The rotating cap of a brushless outrunner motor joins shaft, magnet ring and propeller. This one runs clockwise seen from above, at 8,000 rpm. Heights count from the motor's foot.
- Shaft: 3.993 mm, top at 24, with a flat 0.3 mm deep from 20.5 to 23.1.
- Upper bearing: top at 16.5; only its inner ring, 5.6 mm across, may be touched.
- Magnet ring: 26 mm bore, 28 mm outside, top at 20; magnets up to 18.
- Stator: core bore 11 mm up to 18; winding up to 19.8, between radii 6.9 and 10.1 mm.
- Propeller: seats at 26 on an M6 x 1 nut threaded 11.5 mm deep. It must tighten as it runs and come off by hand.
- Loads: 6.7 N of lift, 0.15 N m.
- Cooling air must reach the winding.
- 40,000 a year.

Clockwise running drags the propeller anticlockwise on its stud, so the M6 thread is left-handed. Stud, cap and bore are one piece of 6061-T6, turned so that they run true.

- The stud rises 10 mm from a 12 mm seat. At 0.15 N m it is pulled with about 0.15 / (0.2 x 0.006) = 125 N, or 7.5 MPa in the 4.6 mm neck.
- The 3.98 mm bore grips the shaft by 0.013 mm. An M2.5 grub screw bears on the flat, and a 3 mm hole in the rim lets the key reach it.
- A 5.6 mm boss touches the bearing's inner ring alone.
- A 25.98 mm spigot centres the magnet ring and starts 0.2 mm above the magnets.
- Inside, two steps clear the winding by at least 0.8 mm.
- Six windows between 2.6 mm spokes let air through.

The model, in build123d:

```python
"""Bell left-hand."""

import math
from functools import cache
from build123d import *

DRAFT = 1.0
BELL_D = 28
RING_BORE = 26
RING_TOP = 20
BELL_RIM, BELL_CONE, PROP_SEAT, SEAT_D = 20.8, (7.5, 25), 26, 12
STUD = 6
STUD_LENGTH = 10
STUD_NECK = 4.6
HUB_D, HUB_FOOT, SPIGOT_FOOT, SPIGOT_BORE = 10, 16.5, 18.2, 23.6
BELL_ROOMS = [(SPIGOT_BORE / 2, 20.6), (9.4, 22.3)]  # radius and ceiling of the two steps over the winding
WINDOWS, WINDOW_R, WINDOW_CORNER, SPOKE = 6, (6.4, 11.6), 1.7, 2.6
SHAFT_ENDS = (-2, 24)
SHAFT_DRILL = 3.8
GRUB = 2.5
GRUB_Z = 21.8
GRUB_WAY = 3
CHAMFER = 0.3
HUB_BORE = 3.98
RING_BOND = 0.02


def post(x, y, foot, head, d, draft=DRAFT):
    """A drafted pin, d across at the height head, that widens toward the height foot."""
    plane = Plane((x, y, head), z_dir=(0, 0, foot - head))
    return Solid.make_cone(d / 2, d / 2 + abs(foot - head) * math.tan(math.radians(draft)), abs(foot - head), plane) if draft else Solid.make_cylinder(d / 2, abs(foot - head), plane)


def turned(profile):
    with BuildPart() as part:
        with BuildSketch(Plane.XZ):
            with BuildLine():
                Polyline(*profile, close=True)
            make_face()
        revolve(axis=Axis.Z)
    return part.part


def bell_windows():
    with BuildSketch() as windows:
        Circle(WINDOW_R[1])
        Circle(WINDOW_R[0], mode=Mode.SUBTRACT)
        with PolarLocations(BELL_D / 4, WINDOWS, 180 / WINDOWS):
            Rectangle(BELL_D / 2, SPOKE, mode=Mode.SUBTRACT)
        fillet(windows.vertices(), WINDOW_CORNER)
    return windows.sketch


BELL_OUTSIDE = [(0, PROP_SEAT + STUD_LENGTH), (STUD / 2 - 0.7, PROP_SEAT + STUD_LENGTH), (STUD / 2, PROP_SEAT + STUD_LENGTH - 0.7), (STUD / 2, PROP_SEAT + 2), (STUD_NECK / 2, PROP_SEAT + 2), (STUD_NECK / 2, PROP_SEAT),
                (SEAT_D / 2, PROP_SEAT), (SEAT_D / 2, BELL_CONE[1]), BELL_CONE, (BELL_D / 2, BELL_RIM), (BELL_D / 2, RING_TOP)]
BELL_UNDERSIDE = [(2.8, HUB_FOOT), (2.8, HUB_FOOT + 0.6), (HUB_D / 2, HUB_FOOT + 0.6), (HUB_D / 2, SPIGOT_FOOT), (RING_BORE / 2 - CHAMFER, SPIGOT_FOOT), ((RING_BORE - RING_BOND) / 2, SPIGOT_FOOT + CHAMFER), ((RING_BORE - RING_BOND) / 2, RING_TOP)]
BELL_BORE = [(HUB_BORE / 2 + 0.15, HUB_FOOT), (HUB_BORE / 2, HUB_FOOT + 0.15), (HUB_BORE / 2, SHAFT_ENDS[1]), (SHAFT_DRILL / 2, SHAFT_ENDS[1]), (SHAFT_DRILL / 2, SHAFT_ENDS[1] + 0.6), (0, SHAFT_ENDS[1] + 0.6)]


@cache
def make_bell():
    with BuildPart() as bell:
        add(turned(BELL_OUTSIDE + BELL_UNDERSIDE[::-1] + BELL_BORE))
        for r, ceiling in BELL_ROOMS:
            with BuildSketch():
                Circle(r)
                Circle(HUB_D / 2, mode=Mode.SUBTRACT)
            extrude(amount=ceiling, mode=Mode.SUBTRACT)
        extrude(bell_windows(), amount=PROP_SEAT, mode=Mode.SUBTRACT)
        with BuildSketch(Plane.YZ):
            with Locations((0, GRUB_Z)):
                Circle(GRUB / 2)
        extrude(amount=WINDOW_R[0] + 0.5, mode=Mode.SUBTRACT)
        add(Plane.YZ * post(0, GRUB_Z, BELL_D, WINDOW_R[1] - 2, GRUB_WAY, 0), mode=Mode.SUBTRACT)  # way in for the grub screw
    return bell.part


result = make_bell()
```
